Bought caster wheels have a plain bore and can't be driven. We need a hub that fixes one to a 12 mm axle on a combat robot.

Datum: the flat inner face of the wheel's web. The flat is 54 mm across. Two M5 screws come through the web at 18 mm either side of the axle and stand 8 mm out of that face. A bearing bush ends 8.3 mm from the face. The axle has a cross hole for a 4 mm spring pin, 24 mm long, 4 mm from the face.

A jammed drive puts 8.5 N m through the joint in either direction, and the wheel may carry 107 N. Weight is tight. There are four wheels, so four hubs a year.

Two screws and one pin need only a bar, not a disc, so the hub is a round-ended block, 50 x 24 mm, milled from aluminium 6061-T6. It stays within the wheel's 54 mm flat, and its width matches the pin's length.

At 8 mm thick it uses the screws' full reach and leaves 0.3 mm to the bush. The pin hole runs across at mid-thickness, with 2 mm of metal on each side.

In a stall the pin bears on 6 mm of hub at each side of the bore: 8.5 / 0.018 = 472 N a side, or 20 MPa. Each wheel screw takes 8.5 / 0.036 = 236 N. Both are light work for this alloy, and steel would weigh nearly three times as much. The 12 mm bore has a 0.5 mm lead-in at both ends.

The model, in build123d:

```python
"""Hub."""

from build123d import *

LEAD_IN = 0.5
WHEEL_SCREW_R = 18
AXLE_D = 12
HUB_L = 50
HUB_W = 24
HUB_T = 8
HUB_PIN_D = 4


def entering(at, outward):
    return Location(Plane(at, z_dir=outward))


def cross_hole(at, d):
    with Locations(entering((0, 0, at), (0, 1, 0))):
        Hole(d / 2)


with BuildPart() as hub:
    with BuildSketch():
        SlotOverall(HUB_L, HUB_W)
    extrude(amount=HUB_T)
    with Locations((0, 0, HUB_T), entering((0, 0, 0), (0, 0, -1))):
        CounterSinkHole(AXLE_D / 2, AXLE_D / 2 + LEAD_IN, counter_sink_angle=90)
    with GridLocations(2 * WHEEL_SCREW_R, 0, 2, 1):  # M5
        Hole(5 / 2)
    cross_hole(HUB_T / 2, HUB_PIN_D)

result = hub.part
```
